- Function: the toothed member of a robot joint's holding brake. When power fails, a pin rises beside the motor shaft and must stop this member. It then slips between friction washers.
- It turns on a 29 mm hub between two washers of 41 mm outside diameter.
- The pin's axis is 35 mm from the shaft's. Held down, only its 2.5 mm stem reaches this level. Raised, a 7.92 mm wide part stands up through this level, to 2 mm above the member's underside.
- The pin takes 3.5 ms to rise 1.5 mm past the underside.
- Shaft speed: up to 3,030 rpm.
- After the pin is freed, the shaft may turn 100° at most.
- The washers slip at 4 N m, or 8 N m if friction is high.
- Dry, indoors. 180 a year.

The number of arms comes first. Three would let the shaft turn 120°, over the limit. With four, the pin finds a gap of about 71°, open for 3.9 ms at full speed, which is longer than its 3.5 ms. Five would leave 2.9 ms. So there are four.

The arms end at 33.15 mm radius. That clears the stem by 0.6 mm and overlaps the raised pin by 2.1 mm. The thickness is 1.5 mm, which the pin passes completely.

At 8 N m an arm takes 8 / 0.032 = 250 N. It is 5 mm wide and stands about 10.5 mm out from the hub disc: 250 × 10.5 / 6.25 mm³ = 420 MPa. Mild steel would bend, so I use spring steel, laser cut. The roots are rounded to 2 mm against cracks.

That is the load while the washers slip. The first blow is harder: at 3,030 rpm the star itself brings 0.26 J, and an arm springs back from only about 0.04 J, even with a yield point of 1,400 MPa. So a stop from full speed bends the arm by about 1°. It still holds, but such bends add up to a crack.

A wider arm is no cure. To spring back from the whole blow it would need a root about 12 mm wide, and would then stop the star within about 0.12 mm: 2 × 0.26 J / 0.12 mm = 4,300 N, on a pin that stands only 5.5 mm deep in cast aluminium. That would crush the pin's bore. The 5 mm arm gives way at about 1,250 N, so I keep it and limit the stops instead.

Up to 3,030 × √(0.04 / 0.26) = 1,190 rpm the arm springs back. I ask the controller's designer to count each joint's brake stops from above that speed, in a memory that outlasts the power failure, and after the third to keep the robot from starting until that joint's star is changed. I also ask that the stop button let the motors halt the arm first and cut their power up to a second later, so that pressing it doesn't cost a bend.

The 43 mm middle disc covers the washers fully, and the 29.3 mm bore turns freely on the hub.

The model, in CadQuery:

```python
"""Brake star 25."""

from math import hypot
import cadquery as cq

d = 25
washer_d = 41
catch_r = 35
seat = d + 4
STAR_T, STAR_ARMS, STAR_ARM_W, STAR_ROOT_R = 1.5, 4, 5, 2
CATCH_STEM = 2.5


def star():
    """Dry between its washers, at a friction of 0.15, it holds 405 N m at the largest joints and 180 N m at the next size, behind reducers of 101 to 1: 1.4 times or more what arm and payload put on it.
    At 0.30 it slips at twice that, still under the reducer's momentary limit (840 and 370 N m)."""
    root = washer_d / 2 + 1
    arm = (
        cq.Workplane("XY")
        .box(2 * catch_r - CATCH_STEM - 1.2, STAR_ARM_W, STAR_T, centered=(True, True, False))
        .edges("|Z")
        .fillet(1)
    )
    body = cq.Workplane("XY").circle(root).extrude(STAR_T)
    for i in range(STAR_ARMS // 2):
        body = body.union(arm.rotate((0, 0, 0), (0, 0, 1), i * 360 / STAR_ARMS))
    body = (
        body.edges("|Z")
        .filter(lambda e: abs(hypot(e.Center().x, e.Center().y) - root) < 0.01)
        .fillet(STAR_ROOT_R)
    )
    bore = cq.Workplane("XY").circle(seat / 2 + 0.15).extrude(STAR_T)
    return body.cut(bore)


result = star()
```
